- A hard ring round the plastic support between two rubber bellows on an autopilot's rod. It takes the chafe of ropes and hands there.
- Seat on the support: 32.1 mm across and 16 mm long, with small chamfers at both ends.
- On each side, 1 mm from the seat, a cable tie closes a bellows' cuff. The straps are 33.7 mm across outside.
- The bellows' folds are 57 mm across; the ring must stay well inside that.
- It travels with the support and carries no thrust.
- Salt spray and sun; 300 a year.

The ring only has to be hard, smooth and rustproof, so I turn it from 316 tube and polish it. Aluminium would need a coating, and ropes would wear that through.

The bore is 32 mm on a 32.1 mm seat. The plastic gives way by that tenth, and the ring stays put without glue or screws. It is 16 mm long, the same as the seat, so it covers the plastic and leaves the ties free.

Outside I choose 35 mm. That puts the ring about 0.6 mm above the straps beside it, so a rope drawn across rubs on steel before it reaches them; the ties' heads still stand out further. The wall is then 1.5 mm, stiff enough to be turned and pressed without going oval. All four edges are broken by 0.4 mm, for the press and for fingers.

CAD program (CadQuery, mm):

```python
"""Band."""

import cadquery as cq

BAND_D, BAND_L, BAND_BORE = 35, 16, 32


def ring(bore, d, length, lead_in):
    """Plain ring, with all four edges broken."""
    return (
        cq.Workplane("XY")
        .circle(d / 2)
        .circle(bore / 2)
        .extrude(length)
        .faces("|Z")
        .edges()
        .chamfer(lead_in)
    )


result = ring(BAND_BORE, BAND_D, BAND_L, 0.4)
```
